In a drone's motor, the propeller pulls the rotor's shaft upward with up to 210 N, and this part keeps the shaft in its bearings. The datum is the lower face of the bottom bearing, a 6001 whose inner ring measures 12 mm inside and 17.1 mm outside. The shaft ends 0.3 mm above that face, with an M5 thread in its end for a cap screw with an 8.5 mm head. The bearing's seal and outer ring stand still while the part turns at 4,500 rpm. There is 14 mm of free height below, and damp air reaches it. Yearly need: 1,600.

The pull has to pass from the screw's head to the bearing's inner ring and touch nothing that stands still. A plain washer does this. Its bore lets it sit 0.25 mm off centre on the screw. At 17 mm across, just inside the ring's own diameter, it would have only 0.05 mm to spare each side and could stand 0.2 mm out over the seal. So it is 16 mm across, which keeps it 0.3 mm inside the ring's edge even then, and it still covers at least 1.75 mm of the ring's 2.55 mm width.

Because the shaft ends 0.3 mm inside the bearing, the screw clamps the ring before the washer can reach the shaft. The bore is 5.5 mm for the M5 screw. At 2.5 mm thick, the shear round the screw's head is 210 / (π × 8.5 × 2.5) = 3 MPa. The screw's own tightening loads it more than the propeller does, which is why it is thicker than a standard washer.

It is turned from stainless 303 bar, which cuts freely and needs no coating that could wear off under the clamp, and it is tumbled to remove burrs.

CAD program (CadQuery, mm):

```python
"""Shaft retainer. z = 0 is its lower face; its upper face, at z = 2.5, lies against the bottom bearing."""

import cadquery as cq

CLEAR = {3: 3.4, 4: 4.5, 5: 5.5, 6: 6.6}  # clearance holes

RETAINER = (16, 2.5)  # outside, thickness; off centre on its screw it still clears the bearing's seal
outside = RETAINER[0]
bore = CLEAR[5]
high = RETAINER[1]

result = cq.Workplane("XY").circle(outside / 2).circle(bore / 2).extrude(high)
```
